- Insulating front of a Type 2 vehicle connector.
- Datum: its shoulder, z forward, flat toward +y.
- Car inlet (IEC 62196-2): outside 63 mm, flat at 24.5, 36 long; well 51.8, flat at 18.9, 35.5 deep; tubes 13.8 and 9.3 mm, ending at z = 28. Power ways at (±16, 0) and (0, 0), signals at (±8, 11.2), empty ways at (±8, -13.9). The lock pin needs a 7 x 10 mm window at z = 22 on any side.
- Contacts enter from behind and stop at z = -2. Bodies 9.6 and 5.8 mm, with O-rings; tips at 24 (live), 26 (earth), 22 (signals). Pins are 6 and 3 mm.
- Handle: 3 mm front wall with its face at z = -4, opening 48.3 mm, recessed to 50.3 for a 48 x 1.5 O-ring.
- A plate behind the wall holds the contacts, with four tapping screws.
- 100 N push, 150 N pull; 230 V, rain, -25 to +50 °C.

The standard draws the front; the freedom lies behind it. PA6-GF30 V0 stays stiff beside warm contacts and resists flame. Injection moulding forms the seven tubes with stepped core pins and the four lock windows with slides.

- **Guiding the pins:** the power tubes narrow to 6.4 mm ahead of the contacts. A 6 mm pin can then sit only 0.2 mm off centre, which limits how far it bends a contact finger.
- **Sealing:** each bore has a tapered entry at the back that leads the O-ring in.
- **Holding the handle:** a 69 mm flange, 4 mm thick, takes the push on the wall's face. A 48 mm spigot passes 3.4 mm through the 3 mm wall, so the plate behind traps the wall with 0.4 mm play.
- **Back face:** four 6.4 mm bosses take the plate's screws, and 1.7 mm barriers part line and neutral from earth and signals.

The shroud's thick root is cored from behind.

The model, in CadQuery:

```python
"""Nose."""

from math import radians, tan
import cadquery as cq

DRAFT, PIN_DRAFT = 1, 0.6
RIB = 1.7
NOSE_D, NOSE_FLAT, NOSE_L, NOSE_FLOOR = 63, 24.5, 36, -2  # IEC 62196-2 Type 2
WELL_D, WELL_FLAT, WELL_L, TUBE_END = 51.8, 18.9, 35.5, 28  # IEC 62196-2 Type 2
WAYS = {"L": (16, 0), "N": (-16, 0), "PE": (0, 0), "CP": (-8, 11.2), "PP": (8, 11.2)}  # a female face reads CP PP / N PE L1 / L3 L2, flat up
EMPTY_WAYS = [(-8, -13.9), (8, -13.9)]
POWER = dict(tube=13.8, mouth=6.4, seat=9.4, land=9.6, tip=24)
EARTH = POWER | dict(tip=26)  # stands ahead, so that earth makes first and breaks last
SIGNAL = dict(tube=9.3, mouth=3.4, seat=5.6, land=5.8, tip=22)  # set back, so that the pilot breaks first
TIP_PLAY = 0.4
BARRIER_KNEE = (8, 3)
FLANGE_D, FLANGE_FLAT, FLANGE_T = 69, 28.5, 4
LOCK_Z, LOCK_W, LOCK_L = 22, 7, 10
SPIGOT_D = 48
SPIGOT_END = -7.4
RETAINER_SCREWS = [(-16.5, 11), (16.5, 11), *EMPTY_WAYS]


def post(d, root, tip, at=((0, 0),), draft=PIN_DRAFT):
    """Round posts or cored holes along z, d across at the tip and wider at the root."""
    length = abs(tip - root)
    radii = (d / 2 + length * tan(radians(draft)), d / 2)
    if tip < root:
        radii = radii[::-1]
    cone = cq.Solid.makeCone(*radii, length, cq.Vector(0, 0, min(root, tip)))
    return cq.Workplane("XY").pushPoints(list(at)).eachpoint(lambda loc: cone.moved(loc), True)


def pilot(screw_d, mouth, floor, at=((0, 0),)):
    """Cored holes for tapping screws."""
    return post(0.82 * screw_d - 2 * abs(floor - mouth) * tan(radians(PIN_DRAFT)), mouth, floor, at)


def pad(outline, root, tip, draft=DRAFT):
    """A pad or pocket along z that has the outline at its root and narrows toward its tip."""
    body = cq.Workplane("XY").placeSketch(outline).extrude(abs(tip - root), taper=draft)
    if tip < root:
        body = body.mirror("XY")
    return body.translate((0, 0, root))


def dee(d, flat, corner=8):
    """The Type 2 outline: a circle with one flat."""
    return (
        cq.Sketch()
        .circle(d / 2)
        .push([(0, flat + d / 2)])
        .rect(2 * d, d, mode="s")
        .reset()
        .vertices(">Y")
        .fillet(corner)
        .reset()
    )


CONTACTS = [(POWER, [WAYS["L"], WAYS["N"]]), (EARTH, [WAYS["PE"]]), (SIGNAL, [WAYS["CP"], WAYS["PP"]])]


def lock_windows(reach=9):
    """Four windows through the shroud, toward +x, +y, -x and -y; the car's lock pin enters one."""
    insides = (WELL_D / 2, WELL_FLAT, WELL_D / 2, WELL_D / 2)
    outline = cq.Sketch().rect(LOCK_W, LOCK_L).vertices().fillet(0.6).reset()
    return [
        cq.Workplane("YZ", origin=(r - 1, 0, LOCK_Z))
        .placeSketch(outline)
        .extrude(reach, taper=-DRAFT)
        .rotate((0, 0, 0), (0, 0, 1), 90 * k)
        for k, r in enumerate(insides)
    ]


floor = NOSE_L - WELL_L
ease = WELL_L * tan(radians(PIN_DRAFT))

# fence the collars of line and neutral off from earth and pilots
fence = cq.Wire.makePolygon(
    [cq.Vector(x, y, 0) for x, y in (RETAINER_SCREWS[1], BARRIER_KNEE, EMPTY_WAYS[1])]
).fillet(4)
rib_root = fence.offset2D(RIB / 2)[0].translate(cq.Vector(0, 0, NOSE_FLOOR))
rib_tip = fence.offset2D(RIB / 2 - (NOSE_FLOOR - SPIGOT_END) * tan(radians(DRAFT)))[0].translate(
    cq.Vector(0, 0, SPIGOT_END)
)
barrier = cq.Workplane(obj=cq.Solid.makeLoft([rib_root, rib_tip], True))

nose = pad(dee(NOSE_D, NOSE_FLAT), 0, NOSE_L, PIN_DRAFT).faces(">Z").edges().chamfer(1.5)
nose = (
    nose.union(pad(dee(FLANGE_D, FLANGE_FLAT, 11), -FLANGE_T, 0))
    .cut(pad(dee(NOSE_D - 3, WELL_FLAT, 1).circle((SPIGOT_D + 5) / 2, mode="s"), -FLANGE_T, NOSE_FLOOR))  # cores the shroud's root
    .union(post(SPIGOT_D, -FLANGE_T, SPIGOT_END))
    .cut(post(SPIGOT_D - 4, SPIGOT_END, NOSE_FLOOR))
    .union(post(6.4, NOSE_FLOOR, SPIGOT_END, RETAINER_SCREWS))
    .union(barrier)
    .union(barrier.mirror("YZ"))
    .cut(pad(dee(WELL_D + 1.5 * ease, WELL_FLAT + 0.75 * ease, 3), NOSE_L, floor, PIN_DRAFT))
    .union(post(POWER["tube"] - ease, floor, TUBE_END, EMPTY_WAYS))
    .cut(post(POWER["mouth"], TUBE_END, floor + 1, EMPTY_WAYS))
)
for size, ways in CONTACTS:
    nose = (
        nose.union(post(size["tube"] - ease, floor, TUBE_END, ways))
        .cut(post(size["seat"], NOSE_FLOOR, size["tip"] + TIP_PLAY, ways))
        .cut(post(size["land"], NOSE_FLOOR, NOSE_FLOOR + 1.5, ways, 18))  # leads the O-ring in
        .cut(post(size["mouth"], TUBE_END, size["tip"] + TIP_PLAY, ways, 5))  # guides the pin, so that it can't overbend a finger
    )
nose = nose.cut(pilot(2.9, SPIGOT_END, NOSE_FLOOR + 1.2, RETAINER_SCREWS))
for window in lock_windows():
    nose = nose.cut(window)

result = nose
```
